A soft-cased lithium battery lies in a small combat robot, in a pocket on a flat plastic floor, and needs a cushion beneath it. The battery measures 19.5 x 47 mm, weighs 16.5 g and has lower long edges rounded to 1.5 mm. A rigid clamp above holds it so that 0.7 mm remains between its underside and the floor. Strikes shake it hard; ribs round the pocket take the sideways load, so the cushion only has to stop rattle and take up differences in the battery's thickness. The battery is lifted out for service, and the cushion should stay behind. Five robots are built a year, with one cushion each.

Foam 1 mm thick fills the 0.7 mm gap with 0.3 mm of squeeze. That keeps the battery pressed against its clamp and gives way if a pack is slightly thick.

The pad is 16 x 42 mm, smaller than the battery by 1.75 mm at each side and 2.5 mm at each end. It therefore bears on the flat of the case, inside the rounded edges, and can be stuck down a little out of place without fouling the pocket's ribs.

Only the underside is adhesive: the pad stays on the floor and the soft case is never pulled when the battery comes out. The corners are rounded to 1.5 mm so that they don't peel. It is laser cut from sheet, which needs no cutting die for five pieces.

The part in build123d (millimetres):

```python
"""Battery pad."""

from build123d import *

BATTERY_PAD = (16, 42, 1)
PAD_R = 1.5
size = BATTERY_PAD

with BuildPart() as pad:
    with BuildSketch():
        RectangleRounded(size[0], size[1], PAD_R)
    extrude(amount=size[2])

result = pad.part
```
